Design the quadcopter's main electronics deck, 20 a year. Datum: rotors' centre, nose -y, mm.

It lies on two 20 mm longerons at x ±40. Beams 20 wide at y ±475 must lift out past its ends, and clamps 26 x 41 stand at (±40, ±475). Its edge follows the shell: half-width 129 from y -203 to 138, then straight toward 98 at -460 and 69 at 528.

M3 posts: (±22, ±43), (±22, 84 and 136), (±20, -261 and -219), (±62, -186 and -114). Bulkhead tabs 16 x 2: x ±72, y -340, ±83, 300. Pegs of 4 mm: (±109.2, 207.6), (±104, -334.9). Camera leads rise at (0, -240). Each rotor's three leads drop through the deck near (±9, ±412) into the beams, and must lift out with them. Battery leads rise near (96, ±28), two aerial leads pass at (±70, 247) and the stop switch's at (0, 434). Battery sockets, 19.5 x 46 seen from above, come out upward near (99, ±41.5). A transmitter 30 x 42 stands on the bare longeron at (40, 420).

Load: 1.8 kg of equipment at twice its weight, 35 N, spread. Circuit boards stand close above, so it must insulate. Keep it light.

Boards close above ask for an insulator, and everything here is an outline or a hole, so I cut the deck flat from 2 mm phenolic laminate.

It ends at y ±463.5, 1.5 mm short of each beam, with notches round the clamps that leave 1 mm a side. The tab slots are 16.2 x 2.2 mm, which is a glue line all round, so the bulkheads locate themselves. Peg holes are 4.5 mm.

Two hatches of 30 x 48 mm let a worn battery socket out upward while the deck stays in place. A 25 mm hole passes the camera leads, and a 32 mm wide opening at the tail bares the longeron for the transmitter.

Then I take out weight. Windows 56 mm wide run between the longerons, 2 mm short of each tube's inner face, so the tubes still carry the deck along their whole width there. More windows outboard leave a 16 mm rim for the shell's seals and lugs. The windows at both ends run out open toward the beams, so a beam lifts out with its rotor leads. The aerial and stop switch leads pass through windows too, and the battery leads through the hatches, so these openings must stay.

CAD program (FreeCAD, mm):

```python
"""Deck."""

import math

import FreeCAD as App
import Part
from FreeCAD import Vector

SIDES = (-1, 1)
BOND = 0.1
PRINT_PLAY = 0.25
M3_CLEAR = 3.4
SPAN = 950  # between neighbouring rotors
HALF = SPAN / 2
TUBE = 20
BEAM_Z = 183
BEAM_TOP = BEAM_Z + TUBE / 2
LONGERON_X = 40
CLAMP_W = 26
CLAMP_L = 41
DECK_T = 2
DECK_TOP = BEAM_TOP + DECK_T
SEAM = [(69, 528), (129, 138), (129, -203), (98, -460), (70, -625)]
DECK_BREAK = TUBE / 2 + 1.5
PLATE_T = 2  # bulkheads, shelves, trays, fins
FORE_BULKHEAD_Y, AFT_BULKHEAD_Y = -340, 300
DECK_TAB_X, DECK_TAB = 72, 16  # the bulkheads' tabs in the deck
CLIP_Y = (508, 209, -336, -613)
LUG_PEG = 4
LUG_PEG_IN = 9
BAY_W = 164
PACK_Y = 41.5
SOCKET_HATCH, SOCKET_HATCH_X = (30, 48), 99  # a worn socket comes out through the deck
BALL_AT = (0, -240, 105)
CABLE_HOLE = 25
GIMBAL_DAMPERS = [(sx * 20, sy * 21) for sx in SIDES for sy in SIDES]
POWER_BOARD_Y = 0
POWER_HOLES = (22, 43)
SWITCH_BOARD_Y = 110
SWITCH_HOLES = (22, 26)
TRAY_Y = -150
TRAY_DAMPERS = [(sx * 62, TRAY_Y + sy * 36) for sx in SIDES for sy in SIDES]
TRANSMITTER, TRANSMITTER_AT = (30, 42, 14), (LONGERON_X, 420, BEAM_TOP)  # on the bare longeron, which is its heat sink
DECK_RIM, DECK_SPINE = 16, 54
DECK_SIDE_WINDOWS = [(-425, -352), (-322, -200), (165, 288), (316, 380)]
DECK_MIDDLE_WINDOWS = [(-605, -510), (-HALF, -355), (-205, -60), (-32, 32), (375, HALF)]


def flanks(plan):
    """Outward normals of the sides of a plan which runs forward."""
    return [Vector(a[1] - b[1], b[0] - a[0], 0).normalize() for a, b in zip(plan, plan[1:])]


def mirrored(half):
    """A whole outline from its +x half."""
    return [*half, *((-x, y) for x, y in reversed(half))]


def half_width(plan, y):
    a, b = next((a, b) for a, b in zip(plan, plan[1:]) if a[1] >= y >= b[1])
    return a[0] + (b[0] - a[0]) * (y - a[1]) / (b[1] - a[1])


def corners(pitch, y=0):
    return [(sx * pitch[0], y + sy * pitch[1]) for sx in SIDES for sy in SIDES]


def seam_frame(y, side):
    """On the deck's edge: x outward, z up."""
    out = next(n for n, b in zip(flanks(SEAM), SEAM[1:]) if y >= b[1])
    turn = math.degrees(math.atan2(out.y, side * out.x))
    return App.Placement(Vector(side * half_width(SEAM, y), y, DECK_TOP), App.Rotation(Vector(0, 0, 1), turn))


SEAM_FRAMES = [seam_frame(y, side) for side in SIDES for y in CLIP_Y]
BAY_BULKHEAD_Y = (BAY_W + PLATE_T) / 2
CLAMP_AT = [(sx * LONGERON_X, sy * HALF) for sx in SIDES for sy in SIDES]
LUG_PEGS = [tuple(frame.multVec(Vector(-LUG_PEG_IN, 0, 0)))[:2] for frame in SEAM_FRAMES]
BOARD_POSTS = corners(POWER_HOLES, POWER_BOARD_Y) + corners(SWITCH_HOLES, SWITCH_BOARD_Y)
GIMBAL_POSTS = [(x, BALL_AT[1] + y) for x, y in GIMBAL_DAMPERS]


def prism(outline, z, height):
    points = [Vector(x, y, z) for x, y in outline]
    return Part.Face(Part.makePolygon(points + points[:1])).extrude(Vector(0, 0, height))


def window(outline, radius=0):
    """A cutter through the deck, with its upright edges rounded."""
    cutter = prism(outline, -1, DECK_T + 2)
    if radius:
        cutter = cutter.makeFillet(radius, [e for e in cutter.Edges if e.BoundBox.ZLength > 1])
    return cutter


def rectangle(x, y, width, length, radius=0):
    """A rectangular cutter, centred on x and y."""
    w, l = width / 2, length / 2
    return window([(x - w, y - l), (x + w, y - l), (x + w, y + l), (x - w, y + l)], radius)


def hole(x, y, radius):
    return Part.makeCylinder(radius, DECK_T + 2, Vector(x, y, -1))


def deck():
    cutters = []
    for front, rear in DECK_SIDE_WINDOWS:
        for side in SIDES:
            outline = [(DECK_SPINE, front), (half_width(SEAM, front) - DECK_RIM, front), (half_width(SEAM, rear) - DECK_RIM, rear), (DECK_SPINE, rear)]
            cutters.append(window([(side * x, y) for x, y in outline[::side]], 6))
    for front, rear in DECK_MIDDLE_WINDOWS:
        cutters.append(rectangle(0, (front + rear) / 2, 2 * LONGERON_X - TUBE - 4, rear - front, 8))
    for side in SIDES:
        cutters.append(rectangle(SOCKET_HATCH_X, side * PACK_Y, *SOCKET_HATCH, 3))
    # the transmitter's window starts 1 mm before it and runs on past the deck's end
    cutters.append(rectangle(TRANSMITTER_AT[0], TRANSMITTER_AT[1] + TRANSMITTER[1] / 2 - 1, TRANSMITTER[0] + 2, 2 * TRANSMITTER[1], 3))
    for side in SIDES:
        for y in (FORE_BULKHEAD_Y, -BAY_BULKHEAD_Y, BAY_BULKHEAD_Y, AFT_BULKHEAD_Y):
            cutters.append(rectangle(side * DECK_TAB_X, y, DECK_TAB + 2 * BOND, PLATE_T + 2 * BOND))
    for x, y in CLAMP_AT:
        cutters.append(rectangle(x, y, CLAMP_W + 2, CLAMP_L + 2, 2))
    cutters.append(hole(*BALL_AT[:2], CABLE_HOLE / 2))
    for x, y in BOARD_POSTS + GIMBAL_POSTS + TRAY_DAMPERS:
        cutters.append(hole(x, y, M3_CLEAR / 2))
    for x, y in LUG_PEGS:
        cutters.append(hole(x, y, LUG_PEG / 2 + PRINT_PLAY))
    return prism(mirrored(SEAM[::-1]), 0, DECK_T).cut(cutters)


front = -HALF + DECK_BREAK
rear = HALF - DECK_BREAK

panel = deck().common(rectangle(0, (front + rear) / 2, SPAN, rear - front))

result = panel.removeSplitter()
Part.show(result)
```
